- The lower end of a robot's left forearm; holds the motor that turns the hand.
- Datum: the wrist axis, vertical, at the plane where the motor's ears seat.
- Motor: output down, case 23 × 12 mm, reaching 16 mm up from the ears and 6 mm forward of the axis. Ear holes are 8.5 mm forward and 19.5 mm back; ears stick out 4.5 mm at each end.
- Its lead leaves the front end 13 mm up, and must run up the forearm.
- Two forearm plates end 16.5 mm up. Their inside faces are 12 mm inward and 6.5 mm outward of the axis. Each has two screw holes 20 mm up, 5 mm before and behind.
- The elbow motor begins 24 mm up.
- The motor's output disc and the hand turn from 10 mm below the ears.
- The hand carries 30 g; the motor stalls at 0.35 N m. Falls bring knocks.
- Two a year.

This piece needs a motor pocket, a lead channel and a neck between two plates. Printing PA12 powder makes all three at once, with no mould to pay for.

The motor has its lead attached, so a closed pocket would have to be threaded. I leave the inner side open instead: motor and lead slide in sideways, and the lead turns up through a channel at the front. The pocket has 0.3 mm of play, with 5 to 6 mm of plastic before and behind the case, 1.7 mm beyond its ears, 1.5 mm in front of the channel, and about 4 mm on the outer side.

Ear screws cut their own thread in 1.7 mm holes, 5.5 mm deep. The neck fills the space between the forearm plates and is screwed from both sides, so it also spaces them. It stops 0.7 mm below the elbow motor.

The body ends 8.5 mm below the ears, which keeps 1.5 mm from the turning disc.

The part in CadQuery (millimetres):

```python
"""Left wrist housing. The pale, tapered end of the forearm. The wrist servo slides in with its lead from the open inner side.
The origin is in the shoulder, with x outward, y backward and z up; the brief's datum lies at (34, 0, -92.5)."""

import cadquery as cq

THIN = 1.2
THICK = 2
TAPPING_PILOT = 1.7


class SMALL_SERVO:  # micro footprint, ear holes 28 apart, 21-tooth spline
    length, width, axis, down = 23, 12, 6, 16
    ear, ear_t, hole = 4.5, 2, 2.5
    face = 12
    tail = length - axis
    near, far = axis + hole, tail + hole


LEAD_RISE, LEAD_WAY = 3, 4  # a lead leaves the case's short end so far over its floor, and takes a channel so wide
PLAY = 0.3  # round a servo's case in its window


class ARM_IDLER:  # MF52ZZ
    wide, flange_t, shim_t = 2.5, 0.6, 0.3


ARM_GAP = ARM_IDLER.wide - ARM_IDLER.flange_t - THIN + ARM_IDLER.shim_t
ARM_FORK = SMALL_SERVO.face + SMALL_SERVO.down + 0.5 + THICK + ARM_GAP  # between a horn and the plate opposite
ELBOW_Z = -47
ARM_IN = 19
ARM_OUT = ARM_IN + ARM_FORK
ELBOW_EARS_X = ARM_OUT - SMALL_SERVO.face
FOREARM_IN, FOREARM_OUT = ARM_IN + ARM_GAP + THICK, ELBOW_EARS_X + SMALL_SERVO.ear_t
FOREARM_END, FOREARM_HALF = -76, 9
FOREARM_SCREWS = [(-5, -72.5), (5, -72.5)]
WRIST_X, WRIST_Z = 34, -92.5
WRIST_ROWS = [  # z, x from and to, y from and to
    (FOREARM_END - 0.2, 21.2, 44, -12.5, 22.5), (-89, 23.5, 45, -12.5, 23.5), (-101, 26, 45, -12.5, 23.5)]

servo, top, (rim, _, _, front, back) = SMALL_SERVO, ELBOW_Z - SMALL_SERVO.tail - SMALL_SERVO.ear - 0.7, WRIST_ROWS[0]
across = 2 * servo.width

sections = [
    cq.Sketch().rect(x1 - x0, y1 - y0).vertices().fillet(3).moved(cq.Location(((x0 + x1) / 2, (y0 + y1) / 2, z)))
    for z, x0, x1, y0, y1 in WRIST_ROWS]
housing = cq.Workplane("XY").placeSketch(*sections).loft(ruled=True)

neck = (  # the neck between the forearm plates
    cq.Workplane("YZ", origin=(FOREARM_IN + 0.01, 0, 0))
    .polyline([(-FOREARM_HALF, top), (FOREARM_HALF, top), (back - 1.5, FOREARM_END + 2), (back - 1.5, rim), (-FOREARM_HALF, rim)])
    .close()
    .extrude(FOREARM_OUT - FOREARM_IN - 0.01)
)

window_x, window_y = WRIST_X + servo.width / 2 + PLAY - across, servo.length / 2 - servo.axis
case = (
    cq.Workplane("XY", origin=(window_x, window_y, WRIST_Z))
    .box(across, servo.length + 2 * PLAY, servo.down + PLAY, centered=(False, True, False))
)
ears = (
    cq.Workplane("XY", origin=(window_x, window_y, WRIST_Z - servo.face))
    .box(across, servo.length + 2 * servo.ear + 2 * PLAY, servo.face, centered=(False, True, False))
)

low = WRIST_Z + servo.down - LEAD_RISE - LEAD_WAY / 2
channel = (  # the lead turns up in this channel
    cq.Workplane("YZ", origin=(WRIST_X + LEAD_WAY / 2 + PLAY, 0, 0))
    .moveTo(0, rim)
    .lineTo(0, low)
    .lineTo(front + 1.5 + 2, low)
    .tangentArcPoint((front + 1.5, low + 2), relative=False)
    .lineTo(front + 1.5, rim)
    .close()
    .extrude(-across)
)

ear_pilots = (
    cq.Workplane("XY", origin=(WRIST_X, 0, WRIST_Z))
    .pushPoints([(0, -servo.near), (0, servo.far)])
    .circle(TAPPING_PILOT / 2)
    .extrude(5.5)
)

result = (
    housing.union(neck)
    .cut(case)
    .cut(ears)
    .cut(channel)
    .cut(ear_pilots)
    .copyWorkplane(cq.Workplane("YZ", origin=(FOREARM_OUT, 0, 0)))
    .pushPoints(FOREARM_SCREWS)
    .hole(TAPPING_PILOT)
)
```
